This piece is the left wall of a toy truck's backbone, and closes on a right wall at the centre plane; 200,000 a year are handled indoors by children. From the mast's foot pivot (x forward, z up, mm) it carries the mast at (0, 0) and a post at (14, 3.5), on 3.0 pins that end 7.1 from the centre plane, and a 4.2 wide strut with a 2.2 eye at (35, -4); the mast is 10.5 over its shoulders and must stop upright and folded back by 78°. The truck's left shell hinges at z -8.5, 5.6 from the centre plane, on eyes 3.0 wide centred at x -50 and 44, with 3.0 pins; it stops at 90° on a heel 3.25 from the hinge axis, where a springy finger at x 46 to 47.6 must click with about 30 N mm, and a lead with a 5.9 x 4.5 connector has to cross the wall. Shut, the shell stops with a rib at x -44.7, z -2.5 to 0.7, 8.0 from the centre plane. A hinge link at each end carries the pins of both shells; its prong, 2.0 wide and 1.4 thick, must snap into the backbone's floor on the centre plane, with a 0.7 barb that catches at x -42.7 and 36.7.

Pivots, stops and hinge forks all have to sit true to one another, so I mould them in one piece of ABS, parted at the centre plane.

The wall is 1.3 mm thick with its inside 5.4 mm from centre, which leaves the mast's shoulders 0.15 mm. It thickens round the mast and post, where bores of 3.2 mm run to 7.3 mm and hold the pins' full length. Two 4 mm bosses stop the mast at its two ends of travel. They also hold sockets for the right wall's dowels, so each stop is tied to both walls. The strut's eye turns on another such dowel.

Each end has a fork with a 3.4 mm slot, 0.2 mm clear on either side of the shell's eye. The keel below has its face 2.35 mm from centre, exactly where the heel arrives at 90°. A tooth on the front fork catches the finger. A channel through each fork's keel takes the hinge link's prong, and a hole in the floor behind it the barb. A ring 10.4 mm across, with its face 8.0 mm from centre, stops the shut shell.

A 9 x 7.5 mm window passes the connector: a clip's bridge covers its lowest 1.5 mm, and the 6 mm above that clear the connector's 4.5 mm side. Bridges with ledges take the right wall's clips.

CAD program (build123d, mm):

```python
"""Left spine. The mast's foot pivot lies at x 58, z 13.5, and the centre plane at y 0.

"Depth" is the distance from the centre plane. The half is drawn on the right, toward -y, and mirrored to the left at the end.
"""

import math
from build123d import *

WALL = 1.3
DRAFT = 1.0
PLAY = 0.2  # clearance of pivots
SNUG = 0.1  # gap round a dowel, and round a piece that two halves close on
PEG_D, PEG_LENGTH, BOSS_D = 2.0, 2.4, 4.0  # dowels that locate two halves
CLIP_WIDTH, BARB = 2.0, 0.5  # clips hold two halves shut; each has its x, z, thickness, and the depths of wall and ledge
PIVOT_D = 3.0
RIGHT, LEFT = -1, 1
HINGE_Y = 5.6
HINGE_Z = 5.0
KNUCKLE_R = 3.0
KNUCKLE_HEEL = 3.25
PAWL_LIFT = 0.7
SPINE_X, SPINE_Z, SPINE_IN, SPINE_OUT = (11.2, 98.8), 3.4, 5.4, 6.7
SPINE_SIDE = [(SPINE_X[0], SPINE_Z), (SPINE_X[1], SPINE_Z), (SPINE_X[1], 12.5, 1.5), (84, 14.5, 2), (77, 21.2, 3), (60, 21.2), (44, 19.5), (22, 19.5), (19.6, 22.4, 0.6), (16.4, 22, 1), (SPINE_X[0], 16.4, 2)]
SPINE_ROOM = [(12.5, 4.7), (97.5, 4.7), (97.5, 30), (19.8, 30), (19.8, 21.1), (17, 20.7), (12.5, 15.9)]
PLATE_SIDE, PLATE_DEPTH = [(43, 8, 3), (63, 8), (68, 12), (68, 18.5), (61, 24.4, 2), (43, 24.4, 2.5)], 7.7
PLATE_SLOT, SPINE_WINDOW = (46, 53, 20.6, 22.4), (24.5, 33.5, 8, 15.5)
RING_AT, RING_D, RING_DEPTH = (17.3, 13.2), 10.4, 8.0
SPINE_PEGS = ((21.5, 5.8), (72, 5.8))
SPINE_CLIPS = [(x, 8.3, 1.3, SPINE_IN, 3.7) for x in (30.5, 80)]
FORK = (1.5, 4.9, 6.7)
KEEL_Z = 0.7
PRONG_Z = 4.7
PRONG_THICK = 1.4
PRONG_REACH = 4.0
PRONG_BARB = 0.7
MAST_FOOT = (58.0, 13.5)
POST_FOOT = (72.0, 17.0)
RAM_FOOT = (93.0, 9.5)
MAST_SWING = 78  # from upright to folded
MAST_HALF = 3.8
MAST_R = 3.3
MAST_BOW = 3.0
MAST_REST, MAST_HEEL = 16.0, 7.0  # along the mast: the boss that it lies on, and the heel that stops it upright
DETENT, DETENT_ANGLE = (7.7, 8.8, -0.7, 1.7), 42  # a finger that only the right wall has, and that the mast clicks past: outward from the mast's foot, and round it
BARREL_D = 4.2


def swung(foot, ahead, along, angle):
    """Where a point of the mast or post lies, (x, z), when it leans back by angle."""
    c, s = math.cos(math.radians(angle)), math.sin(math.radians(angle))
    return foot[0] + ahead * c - along * s, foot[1] + ahead * s + along * c


def lean(height, angle=DRAFT):
    return abs(height) * math.tan(math.radians(angle))


def outline(corners, inset=0.0):
    """A flat face through the corners, with their radii, moved inward by inset."""
    area = sum(p[0] * q[1] - p[1] * q[0] for p, q in zip(corners, [*corners[1:], corners[0]]))
    corners = list(corners if area > 0 else corners[::-1])
    spots, ends = [Vector(c[0], c[1]) for c in corners], []
    for k, corner in enumerate(corners):
        before, after = (spots[k] - spots[k - 1]).normalized(), (spots[(k + 1) % len(spots)] - spots[k]).normalized()
        turn = math.atan2(before.cross(after).Z, before.dot(after))
        inward = Vector(0, 0, 1).cross(before + after).normalized()
        tip = spots[k] + inward * inset / math.cos(turn / 2)
        if len(corner) == 2:
            ends.append((tip,))
            continue
        radius = max(corner[2] - math.copysign(1, turn) * inset, 0.15)
        run, rise = radius * math.tan(abs(turn) / 2), math.copysign(radius / math.cos(turn / 2) - radius, turn)
        ends.append((tip - before * run, tip + inward * rise, tip + after * run))
    edges = []
    for here, there in zip(ends, [*ends[1:], ends[0]]):
        if len(here) == 3:
            edges.append(Edge.make_three_point_arc(*here))
        edges.append(Edge.make_line(here[-1], there[0]))
    return Face(Wire(edges))


def box(u0, u1, v0, v1, radius=0):
    return [(u, v, radius) if radius else (u, v) for u, v in ((u0, v0), (u1, v0), (u1, v1), (u0, v1))]


def side(corners, depth=0.0, inset=0.0):
    """A sketch of (x, z) at that depth; it extrudes outward."""
    return Plane.XZ.offset(depth) * outline(corners, inset)


def plan(corners, z=0.0, inset=0.0):
    """A sketch of (x, depth) at that height; it extrudes upward."""
    return Plane.XY.offset(z) * outline([(x, -depth, *radius) for x, depth, *radius in corners], inset)


def cross(corners, x=0.0, inset=0.0, skew=0.0):
    """A sketch of (depth, z) at that x; it extrudes forward. skew swings its outer edge forward, for draft."""
    return Location((x, 0, 0), (0, 0, skew)) * (Plane.YZ * outline([(-depth, z, *radius) for depth, z, *radius in corners], inset))


def drafted(sketch, corners, root, tip, inset=0.0, angle=DRAFT, bevel=0.0):
    """The sections of a prism that narrows from root to tip, with a bevel round its tip."""
    neck = tip - math.copysign(bevel, tip - root)
    narrow = inset + lean(neck - root, angle)
    return [sketch(corners, root, inset), sketch(corners, neck, narrow), *([sketch(corners, tip, narrow + bevel)] if bevel else [])]


def pin(diameter, root, tip, lead=0.0, angle=0.0):
    """The (radius, length) profile of a pin, boss or hole that narrows to its tip, with a lead-in."""
    end = diameter / 2 - lean(tip - root, angle)
    return [(0, root), (diameter / 2, root), *([(end, tip - math.copysign(lead, tip - root))] if lead else []), (end - lead, tip), (0, tip)]


def socket(diameter, mouth, floor, lead=0.2):
    """The profile of a hole with a lead-in at its mouth."""
    way = math.copysign(lead, floor - mouth)
    return [(0, mouth - way), (diameter / 2 + 2 * lead, mouth - way), (diameter / 2, mouth + way), (diameter / 2, floor), (0, floor)]


def about_y(x, z, profile):
    """Sketch and axis to revolve a (radius, depth) profile crosswise, at x and z."""
    return plan([(x + r, *rest) for r, *rest in profile], z), Axis((x, 0, z), (0, 1, 0))


def about_x(depth, z, profile):
    """Sketch and axis to revolve a (radius, x) profile lengthwise, at that depth and z."""
    return plan([(x, depth + r, *radius) for r, x, *radius in profile], z), Axis((0, -depth, z), (1, 0, 0))


def peg_and_socket(x, z, hand, root, gap=0.0, stout=False):
    """A boss from the wall at root to the seam: with the dowel on a right half, the socket on a left one."""
    with BuildPart() as part:
        revolve(*about_y(x, z, pin((BOSS_D if stout or hand == LEFT else PEG_D + 0.6) + 2 * lean(root - gap, 0.6), root, gap, angle=0.6)))
        if hand == RIGHT:
            revolve(*about_y(x, z, pin(PEG_D - SNUG, gap + 0.5, -gap - PEG_LENGTH, 0.3)))
        else:
            for profile in (socket(PEG_D, gap, gap + PEG_LENGTH + 0.3), pin(PEG_D - 0.2, gap, min(root - 0.3, 3 * PEG_D), angle=DRAFT)):
                revolve(*about_y(x, z, profile), mode=Mode.SUBTRACT)
    return part.part


def clip(hand, x, z, thickness, wall, ledge, back=0.7):
    """A barbed arm from the wall of a right half, or the bridge in a left half behind whose ledge it catches; its legs reach back past the arm."""
    half, low, catch = CLIP_WIDTH / 2, z - thickness, -ledge - SNUG
    with BuildPart() as part:
        if hand == RIGHT:
            arm = [(wall + 0.3, z), (catch, z), (catch, z + BARB), (catch - 0.4, z + BARB), (catch - 1.3, z - 0.2), (catch - 1.3, low), (wall + 0.3, low - lean(wall + ledge, 1.5))]
            loft([cross(arm, x - half, skew=-0.6), cross(arm, x + half, skew=0.6)], ruled=True)
        else:
            loft(drafted(side, box(x - half - 1.5, x + half + 1.5, low - back, z + 1.2), wall + 0.3, ledge - 1.3, angle=0.6), ruled=True)
            loft(drafted(side, box(x - half - 0.3, x + half + 0.3, low - 2, z + SNUG), ledge - 1.4, wall + 0.4, angle=0.6), ruled=True, mode=Mode.SUBTRACT)
    return part.part


def clip_window(hand, x, z, _, wall, ledge):
    """The slot through which a clip's barb or ledge is moulded, and the barb is pushed free."""
    half, end = CLIP_WIDTH / 2 + 0.15, ledge if hand == LEFT else -ledge - SNUG
    with BuildPart() as part:
        loft(drafted(side, box(x - half, x + half, z, z + 1.25), wall + 2.5, end, -lean(wall + 2.5 - end, 0.6), 0.6), ruled=True)
    return part.part


def fork(end, way):
    """Two cheeks for a knuckle, on the keel that stops the opened shell"""
    r, (slot, cheek, tip) = KNUCKLE_R, [end + way * u for u in FORK]
    ear = [(0, HINGE_Z - r - 0.1), (HINGE_Y + r, HINGE_Z - r + 0.05, r - 0.1), (HINGE_Y + r, HINGE_Z + r - 0.05, r - 0.1), (0, HINGE_Z + r + 0.1)]
    tooth = [(HINGE_Y + r - 0.2, HINGE_Z - 0.1), (HINGE_Y + r + PAWL_LIFT, HINGE_Z + PAWL_LIFT + 0.1), (HINGE_Y + 1.7, HINGE_Z + 2.3)]
    with BuildPart() as part:
        for start, stop in ((end - way * WALL, slot), (cheek, tip)):
            loft([cross(ear, start, skew=way * 0.6), cross(ear, stop, skew=-way * 0.6)], ruled=True)
        keel = [(end, HINGE_Z - 2), (slot - way * 0.5, KEEL_Z), (tip, KEEL_Z), (tip, HINGE_Z + r + 0.1), (end - way * WALL / 2, HINGE_Z + r + 2.7)]
        loft(drafted(side, keel, 0, HINGE_Y - KNUCKLE_HEEL, 0.02), ruled=True)
        if way > 0:
            extrude(cross(tooth, cheek + 0.15), tip - cheek - 0.3)
    return part.part


def fork_bore(end, way):
    """The hole for a pin of the hinge link"""
    with BuildPart() as part:
        revolve(*about_x(HINGE_Y, HINGE_Z, socket(PIVOT_D + SNUG, end + way * FORK[2], end - way * 0.3, 0.15)))
    return part.part


def prong_way(end, way):
    """The channel for a hinge link's prong, and the hole in the floor that its barb drops into"""
    out, catch, top = end + way * (FORK[2] + 1), end - way * PRONG_REACH, PRONG_Z + PRONG_THICK + PRONG_BARB + PLAY + SNUG
    with BuildPart() as part:
        extrude(side([(out, PRONG_Z), (catch, PRONG_Z), (catch, SPINE_Z - 1), (catch - way * 2, SPINE_Z - 1), (catch - way * 2, top), (out, top)], -1), 1 + CLIP_WIDTH / 2 + SNUG)
    return part.part


def detent_section():
    return [swung(MAST_FOOT, round_it, -outward, DETENT_ANGLE) for outward, round_it in box(*DETENT)]


hand = LEFT

behind = -MAST_R - BOSS_D / 2 - 0.05
stops = swung(MAST_FOOT, behind + MAST_BOW, MAST_REST, MAST_SWING), swung(MAST_FOOT, behind, 1.3 - MAST_HEEL, 0)
with BuildPart() as part:
    loft(drafted(side, SPINE_SIDE, 0, SPINE_OUT, bevel=0.3), ruled=True)
    loft(drafted(side, SPINE_ROOM, -1, SPINE_IN), ruled=True, mode=Mode.SUBTRACT)
    loft(drafted(side, PLATE_SIDE, SPINE_IN, PLATE_DEPTH, bevel=0.5), ruled=True)
    revolve(*about_y(*RING_AT, [(RING_D / 4, SPINE_OUT - 0.5), (RING_D / 2, SPINE_OUT - 0.5), (RING_D / 2 - 0.1, RING_DEPTH, 0.6), (RING_D / 4 + 0.1, RING_DEPTH, 0.4)]))
    extrude(side(box(RING_AT[0] - RING_D / 4 - 0.3, RING_AT[0] + RING_D / 4 + 0.3, RING_AT[1] - 0.5, RING_AT[1] + 0.5), SPINE_OUT - 0.5), 1.1)
    for window in (PLATE_SLOT, SPINE_WINDOW):
        extrude(side(box(*window, 0.5), SPINE_IN - 0.5), 4, mode=Mode.SUBTRACT)
    for foot in (MAST_FOOT, POST_FOOT):
        revolve(*about_y(*foot, [(0, SPINE_IN + 0.5), (2.7, SPINE_IN + 0.5), (2.6, PLATE_DEPTH + 0.6, 1), (0, PLATE_DEPTH + 0.6)]))
        revolve(*about_y(*foot, socket(PIVOT_D + PLAY, SPINE_IN, PLATE_DEPTH - 0.4)), mode=Mode.SUBTRACT)
    for end, way in zip(SPINE_X, (-1, 1)):
        add(fork(end, way))
        add([fork_bore(end, way), prong_way(end, way)], mode=Mode.SUBTRACT)
    add([peg_and_socket(*at, hand, SPINE_IN + 0.3, stout=at in stops) for at in (*SPINE_PEGS, *stops)])
    add(peg_and_socket(*RAM_FOOT, hand, SPINE_IN + 0.3, BARREL_D / 2 + PLAY, stout=True))
    for sizes in SPINE_CLIPS:
        add(clip(hand, *sizes))
        add(clip_window(hand, *sizes), mode=Mode.SUBTRACT)
    if hand == RIGHT:
        loft(drafted(side, detent_section(), SPINE_IN + 0.3, -MAST_HALF, -lean(SPINE_IN + MAST_HALF, 0.6), 0.6), ruled=True)
    else:
        mirror(about=Plane.XZ, mode=Mode.REPLACE)

result = part.part
```
